- The visible front of an outdoor keypad, touched daily and open to rain, scratching and prying. 20,000 a year.
- Datum: centre of the key field.
- Lies in a recess 88 mm wide, from y = -48.25 to 56.25, with corner radii of 6.75 mm at the bottom and 2.25 mm at the top.
- Twelve square collars come through it, three across and four down at 17.5 mm pitch. Each is 13.8 mm square with 0.8 mm corners.
- Two indicator heads, 4.2 mm across, show at (±34.5, 45.5).
- Foam behind the whole plate pushes it outward. It is held down at four places only: x = ±36.5, y = -26 and 30.
- No fastener may show or be reachable from the front.

Bare metal that is handled and rained on for years points to stainless steel. I use 304, 1.2 mm thick, brushed and passivated. The plate is 87.5 x 104 mm, which leaves at least 0.25 mm all round in the recess.

The key openings are 14.2 mm square, 0.2 mm clear of each collar side. That leaves webs of 3.3 mm, or 2.75 thicknesses, enough to pierce cleanly in a compound die. The burr faces the back. The indicator holes are 4.4 mm.

The four holding points stay unpierced, because studs welded to the back do the holding and nothing shows in front.

The price of a thin plate held at four points is some bow. I estimate 0.25 mm at the middle of the top edge, which the foam has to follow.

The part in FreeCAD (millimetres):

```python
"""Faceplate. The origin is on its back, 13.5 mm above the centre of the key field; y points up and z out to the front."""

import FreeCAD as App
import Part
from FreeCAD import Vector

PLATE_T = 1.2
PLATE_W = 87.5
PLATE_LOW = -61.5
PLATE_HIGH = 42.5
PLATE_R_LOW = 6.5
PLATE_R_HIGH = 2
LENSES = [(x, 32) for x in (-34.5, 34.5)]
LENS_D = 4.2
KEYS_Y, PITCH, OPENING = -13.5, 17.5, 14.2
KEYS = [((column - 1) * PITCH, (1.5 - row) * PITCH) for row in range(4) for column in range(3)]


def field(points):
    """Moves points given from the centre of the key field to this program's origin."""
    return [(x, y + KEYS_Y) for x, y in points]


def upright_edges(shape):
    """Returns the straight edges that run along z."""
    return [
        e for e in shape.Edges
        if len(e.Vertexes) == 2 and abs(e.Vertexes[0].Z - e.Vertexes[1].Z) > PLATE_T / 2
    ]


openings = []
for x, y in field(KEYS):
    opening = Part.makeBox(OPENING, OPENING, PLATE_T, Vector(x - OPENING / 2, y - OPENING / 2, 0))
    openings.append(opening.makeFillet(0.6, upright_edges(opening)))

plate = Part.makeBox(PLATE_W, PLATE_HIGH - PLATE_LOW, PLATE_T, Vector(-PLATE_W / 2, PLATE_LOW, 0))
low_edges = [e for e in upright_edges(plate) if abs(e.CenterOfMass.y - PLATE_LOW) < 0.01]
plate = plate.makeFillet(PLATE_R_LOW, low_edges)
high_edges = [e for e in upright_edges(plate) if abs(e.CenterOfMass.y - PLATE_HIGH) < 0.01]
plate = plate.makeFillet(PLATE_R_HIGH, high_edges)
plate = plate.cut(openings)

lenses = [Part.makeCylinder(LENS_D / 2 + 0.1, PLATE_T, Vector(x, y, 0)) for x, y in LENSES]
result = plate.cut(lenses)
Part.show(result)
```
